Closes the rear of a 250 kW alternator, and carries its rear bearing and the fixed half of its exciter.

- Datum: shaft axis, and the joint face on the frame; x runs rearward.
- Frame: 632 mm bore; twelve M12 threads on a 694 mm circle.
- Bearing: 150 mm outside, from x = 115 to 150. It must slide endwise by 2 mm each way.
- Bearing caps: 200 mm flanges seated at x = 107 and 160, drawn together by four M8 bolts on a 178 mm circle.
- Exciter stator: 384 mm outside, 50 mm long, rear face at x = -20; four M8 bolts on a 354 mm circle at 45 degrees. Its air gap is 1 mm.
- Cooling air: 0.7 m3/s enters here, through a screen held by four M8 bolts on a 546 mm circle.
- Load: about 2 kN from the rotor, with engine vibration.
- Yearly need: 150.

Bearing, exciter and frame must share one axis, and air must pass between them. One iron casting does this without welded joints, and 150 a year repays a pattern. It is sand cast over one core, then turned and drilled.

The body is a dish with 14 mm walls. Its 20 mm flange carries a 631.9 mm spigot for the frame. The hub is 212 mm outside, with a plain 150 mm bore from end to end, so the bearing can slide between its caps.

Four posts of 44 mm reach forward to the exciter. A 5 mm recess, turned to 384.1 mm across their ends, centres it to protect the 1 mm gap. Its bolts go into threads in the posts.

Between the posts are four windows, about 0.09 m2 together, so the air enters at 0.7 / 0.09 = 8 m/s. Rounded roots join posts and hub to the dish.

CAD program (FreeCAD, mm):

```python
"""End bracket."""

import FreeCAD as App
import Part
from FreeCAD import Vector
from math import cos, radians, sin, tan

O, X = Vector(0, 0, 0), Vector(1, 0, 0)
T = 2  # sheet of the air inlet's screen
CLEAR = {4: 4.5, 5: 5.5, 6: 6.6, 8: 9, 10: 11, 12: 13.5, 16: 17.5}
REGISTER_D, REGISTER_L, RING_D, RING_T, RING_CIRCLE = 632, 6, 730, 20, 694
BARREL_END = 1000
EXCITER_X = 930
EXCITER_L = 50
EXCITER_D = 384
EXCITER_CIRCLE = 354
BEARING_D = 150
BRACKET_RIM, BRACKET_R, BRACKET_WALL, BRACKET_BACK, BRACKET_NOSE, BRACKET_HUB, BRACKET_HUB_D = 20, 308, 14, 142, 107, 160, 212
POST_D, POST_R, POST_RECESS, POST_RECESS_D = 44, 183, 5, EXCITER_D + 0.1  # the recess in the posts centres the exciter
CAP_CIRCLE = 178
OUTER_CAP_T = 12


def outline(corners):
    """A face in XY with these corners; a third number rounds the corner."""
    points = [Vector(c[0], c[1], 0) for c in corners]
    starts, ends, arcs = [], [], []
    for k, (p, c) in enumerate(zip(points, corners)):
        if len(c) == 3:
            r = c[2]
            u = (points[k - 1] - p).normalize()
            v = (points[(k + 1) % len(points)] - p).normalize()
            half = u.getAngle(v) / 2
            setback = r / tan(half)
            middle = p + (u + v).normalize() * (r / sin(half) - r)
            starts.append(p + u * setback)
            ends.append(p + v * setback)
            arcs.append(Part.Arc(starts[-1], middle, ends[-1]).toShape())
        else:
            starts.append(p)
            ends.append(p)
            arcs.append(None)
    edges = []
    for k, arc in enumerate(arcs):
        if arc:
            edges.append(arc)
        edges.append(Part.LineSegment(ends[k], starts[(k + 1) % len(starts)]).toShape())
    return Part.Face(Part.Wire(edges))


def mirrored(half):
    """The corners of an outline that is symmetric about u = 0."""
    return half + [(-u, *rest) for u, *rest in half[::-1] if u]


def polar(r, angle):
    return r * cos(radians(angle)), r * sin(radians(angle))


def around(shape, count, start=0):
    return [shape.rotated(O, X, start + 360 * k / count) for k in range(count)]


def bolt_circle(x, d, count, start=0.5):
    return [Vector(x, *polar(d / 2, 360 * (k + start) / count)) for k in range(count)]


def holes(places, d, depth, way=Vector(-1, 0, 0)):
    """The drillings at the fasteners' places, going this way from under the heads."""
    return [Part.makeCylinder(d / 2, depth, place, way) for place in places]


RING_BOLTS = bolt_circle(RING_T, RING_CIRCLE, 12)
EXCITER_BOLTS = bolt_circle(EXCITER_X - BARREL_END, EXCITER_CIRCLE, 4)
CAP_BOLTS = bolt_circle(BRACKET_HUB + OUTER_CAP_T, CAP_CIRCLE, 4)
SCREEN_BOLTS = bolt_circle(BRACKET_BACK + T, 2 * BRACKET_R - 70, 4)


def bracket_rim():
    return [(-REGISTER_L, REGISTER_D / 2 - 0.05), (0, REGISTER_D / 2 - 0.05), (0, RING_D / 2), (BRACKET_RIM, RING_D / 2), (BRACKET_RIM, BRACKET_R + 14), (BRACKET_RIM + 4, BRACKET_R + 14)]


def bracket_body(rim):
    """The end bracket's dish, hub, air inlets and posts for the exciter."""
    r, floor, hub, seat = BRACKET_R - BRACKET_WALL, BRACKET_BACK - BRACKET_WALL, BRACKET_HUB_D / 2, BEARING_D / 2
    profile = outline([*rim, *bracket_back(), (BRACKET_HUB, seat), (BRACKET_NOSE + 2, seat), (BRACKET_NOSE, seat + 1), (BRACKET_NOSE, hub),
                       (floor, hub, 6), (floor, r - 4, 10), (0, r), (-REGISTER_L, r)])
    body = profile.revolve(O, X, 360)

    post_end = EXCITER_X + EXCITER_L - BARREL_END - POST_RECESS
    post = Part.makeCylinder(POST_D / 2, floor - post_end, Vector(post_end, POST_R, 0), X)
    body = body.fuse(around(post, 4, 45)).removeSplitter()
    roots = [e for e in body.Edges
             if isinstance(e.Curve, Part.Circle)
             and abs(e.Curve.Radius - POST_D / 2) < 0.01
             and abs(e.CenterOfMass.x - floor) < 0.01]
    body = body.makeFillet(4, roots)

    inlet = outline(mirrored([(60, 140, 20), (135, 235, 20), (0, 275, 150)]))
    # drawn in (y, z)
    inlet.Placement = App.Placement(Vector(floor, 0, 0), App.Rotation(Vector(1, 1, 1), 120))
    return body.cut(around(inlet.extrude(X * BRACKET_WALL), 4))


def bracket_back():
    hub = BRACKET_HUB_D / 2
    return [(BRACKET_RIM + 4, BRACKET_R, 6), (BRACKET_BACK, BRACKET_R - 4, 16), (BRACKET_BACK, hub + 1, 5), (BRACKET_HUB, hub)]


bracket = bracket_body(bracket_rim())
bracket = bracket.cut(Part.makeCylinder(POST_RECESS_D / 2, EXCITER_L, Vector(EXCITER_X - BARREL_END, 0, 0), X))
bracket = bracket.cut(
    holes(RING_BOLTS, CLEAR[12], BRACKET_RIM)
    + holes(CAP_BOLTS, CLEAR[8], 80)
    + holes(SCREEN_BOLTS, 8, T + BRACKET_WALL)
    + holes(EXCITER_BOLTS, 8, EXCITER_L + 26, X)
)

result = bracket.removeSplitter()
Part.show(result)
```
